In a servo's gear train this pinion turns as one with a 0.9 mm thick wheel that has a 2.6 mm centre hole, both running free on a 1.27 mm steel shaft. Heights are from the wheel's underside. The pinion drives a 31-tooth wheel, module 0.3, 20 degrees, profile shift -0.55, on a centre 5.85 mm away, its face between 1.7 and 3.0. A gear on the same shaft sits at 3.6, and the case's deck, which takes the thrust, at -1.7. Between deck and wheel another gear's rim, 9.55 mm across on that same neighbouring centre, passes from -1.45 to -0.75. The ratio must be 8:31. At stall it passes 14 N mm, friction aside; at full speed it turns at 1,900 rpm, greased once. 20,000 a year.

The passing rim comes within 1.075 mm of the shaft's centre, so nothing with teeth can reach the deck. Below the wheel the pinion therefore becomes a plain sleeve, 1.96 across and 1.65 long, which clears the rim by 0.095 and stands on the deck.

Brass turns and hobs cleanly and runs well on a steel shaft. Eight teeth would be undercut at standard proportions, so they are shifted by +0.55, which also keeps the centre distance standard. Tips are 3.24 across.

For the first 0.9 mm the teeth are turned down to 2.64, and these lands press into the wheel's 2.6 hole. The bore is 1.3, which gives 0.03 to run and leaves 0.34 of wall at the roots. Pressing closes it a little, so it is reamed again afterwards. The overall length of 5.2 leaves 0.1 between deck and upper gear.

The part in build123d (millimetres):

```python
"""Second pinion."""

import math
from collections import namedtuple
from build123d import *

SHAFT_BEARING = 1.3
MODULE, BACKLASH = 0.3, 0.02  # the first two stages are no finer than the others, so that one hob cuts them all
Gear = namedtuple("Gear", "module teeth shift tip backlash angle", defaults=(20,))
PINION, WHEEL = Gear(MODULE, 8, 0.55, 3.24, 0), Gear(MODULE, 31, -0.55, 9.58, BACKLASH)
STUB_SEAT = 2.6
STUB_PRESS = 0.04
SLEEVE_D = 1.96
Cluster = namedtuple("Cluster", "wheel z face length bore sleeve")
SECOND = Cluster(WHEEL, z=18.0, face=0.9, length=3.55, bore=SHAFT_BEARING, sleeve=1.65)
DOWN = (Align.CENTER, Align.CENTER, Align.MAX)


def polar(r, angle):
    return r * math.cos(angle), r * math.sin(angle)


def root_d(gear):
    return gear.module * (gear.teeth - 2.5 + 2 * gear.shift)


def toothed(gear):
    """Outline of an involute gear with a tooth on +x."""
    pressure = math.radians(gear.angle)
    base = gear.module * gear.teeth / 2 * math.cos(pressure)
    root, tip, pitch = root_d(gear) / 2, gear.tip / 2, 2 * math.pi / gear.teeth
    foot = max(base, root)
    flank = [foot + (tip - foot) * share for share in (0, 0.1, 0.3, 0.6, 1)]

    def half(r):
        roll = math.acos(base / r)
        thick = math.pi / 2 + 2 * gear.shift * math.tan(pressure) - gear.backlash / gear.module
        return thick / gear.teeth + math.tan(pressure) - pressure - math.tan(roll) + roll

    with BuildLine(mode=Mode.PRIVATE) as tooth:
        for side in (-1, 1):
            for radii in (flank[:3], flank[2:]):
                ThreePointArc(*[polar(r, side * half(r)) for r in radii])
            if foot > root:
                Line(polar(root, side * half(foot)), polar(foot, side * half(foot)))
        ThreePointArc(polar(tip, -half(tip)), (tip, 0), polar(tip, half(tip)))
        ThreePointArc(polar(root, half(foot)), polar(root, pitch / 2), polar(root, pitch - half(foot)))
    with BuildSketch(mode=Mode.PRIVATE) as outline:
        make_face([edge.rotate(Axis.Z, 360 * k / gear.teeth) for k in range(gear.teeth) for edge in tooth.edges()])
    return outline.sketch


cluster = SECOND

with BuildPart() as pinion:
    extrude(toothed(PINION), cluster.length)
    with BuildSketch():
        Circle(PINION.tip)
        Circle((STUB_SEAT + STUB_PRESS) / 2, mode=Mode.SUBTRACT)
    extrude(amount=cluster.face, mode=Mode.SUBTRACT)
    if cluster.sleeve:  # it stands on the deck, past the first wheel's rim
        Cylinder(SLEEVE_D / 2, cluster.sleeve, align=DOWN)
    Hole(cluster.bore / 2)

result = pinion.part
```
